- Steadies the free end of a motor-driven lead screw, 8 mm in diameter. The motor takes all thrust; here there is only a light side load from whip.
- Datum: the screw's axis, at the outer face of the bearing plate.
- Bearing: a pressed-in bush, 10.05 mm outside and 4.5 long, with a 15 mm flange on the nut's side.
- It hangs from a flat aluminium surface 30 mm above the axis. Two M4 threads there lie 6 mm to each side of the axis and 16 mm outward.
- The nut's screw heads come within 9.5 mm of the plate's inner face.
- The lead screw ends 5 to 7 mm beyond the datum. The fitter tightens from below and aligns the screw as he does so.
- Two axes per robot: 600 a year.

With no thrust to carry, a bent angle is enough. I laser cut it from 3 mm stainless, bend it once and tumble it; it needs no coating that would spoil the bush's seat. That hole is reamed to 10 mm after cutting, so the bush presses in.

The foot turns away from the nut, so only the bush's flange, 1 mm thick, stands in the 9.5 mm; 8.5 mm stays free. It is 25 mm long and 26 wide. Its 4.5 mm holes start more than 10 mm from the bend's curve, so bending doesn't pull them oval, and they give the M4 screws a quarter millimetre each way for alignment.

The lead screw ends well short of these two screws, so a key reaches them straight from below.

CAD program (build123d, mm):

```python
"""Tail bracket. The origin is the datum; as fitted, y points up to the surface it hangs from and z outward along the screw."""

from build123d import *

SCREW_DROP = 30
UP = (0, 0, 1)
RIGHT = (1, 0, 0)
BACK = (0, 1, 0)
CUT, ORIGIN = Mode.SUBTRACT, [(0, 0)]


def on_y(y, points):
    return [(a, y, b) for a, b in points]


def on_z(z, points, at=(0, 0)):
    return [(a + at[0], b + at[1], z) for a, b in points]


def facing(point, way, x_dir=None):
    return Plane(origin=point, x_dir=x_dir, z_dir=way).location


def drill(points, out, d, depth, mode=CUT):
    with Locations(*[facing(p, out) for p in points]):
        Cylinder(d / 2, depth, align=(Align.CENTER, Align.CENTER, Align.MAX), mode=mode)


def boss(d, z0, z1, points=ORIGIN, mode=Mode.ADD):
    drill(on_z(z1, points), UP, d, z1 - z0, mode)


def bore(d, z0, z1, points=ORIGIN):
    boss(d, z0, z1, points, CUT)


def layer(sketch, axis, a, b, mode=Mode.ADD):
    """Extrudes a sketch from a to b along x (drawn in y, z), y (drawn in x, z) or z."""
    plane, way = {"x": (Plane.YZ.offset(a), RIGHT), "y": (Plane.XZ.offset(-a), BACK), "z": (Plane.XY.offset(a), UP)}[axis]
    extrude(plane * sketch, b - a, dir=way, mode=mode)


def fold(path, t, axis, a, b, radii=None):
    """Bent sheet: the metal lies left of a right-angled path; inside radii are one thickness unless given."""
    points = [Vector(p) for p in path]
    ways = [(q - p).normalized() for p, q in zip(points, points[1:])]
    normals = [Vector()] + [Vector(-w.Y, w.X) * t for w in ways] + [Vector()]
    other = [p + m + n for p, m, n in zip(points, normals, normals[1:])]
    bends = [(r, u.cross(v).Z > 0) for r, u, v in zip(radii or [t] * len(ways), ways, ways[1:])]
    with BuildSketch() as section:
        Polygon(*points, *other[::-1], align=None)
        for corners, outside in ((points, True), (other, False)):
            for corner, (r, left) in zip(corners[1:], bends):
                fillet(section.vertices().sort_by_distance(corner)[0], r + t * (left == outside))
    layer(section.sketch, axis, a, b)


BRACKET_HOLES = [(-6, 16), (6, 16)]  # across the screw's axis, and outward along it from the bearing plate's outer face

with BuildPart() as p:
    fold([(-12, -3), (SCREW_DROP, -3), (SCREW_DROP, 22)], 3, "x", -13, 13)
    drill(on_y(SCREW_DROP, BRACKET_HOLES), BACK, 4.5, 3)
    bore(10, -3, 0)

result = p.part
```
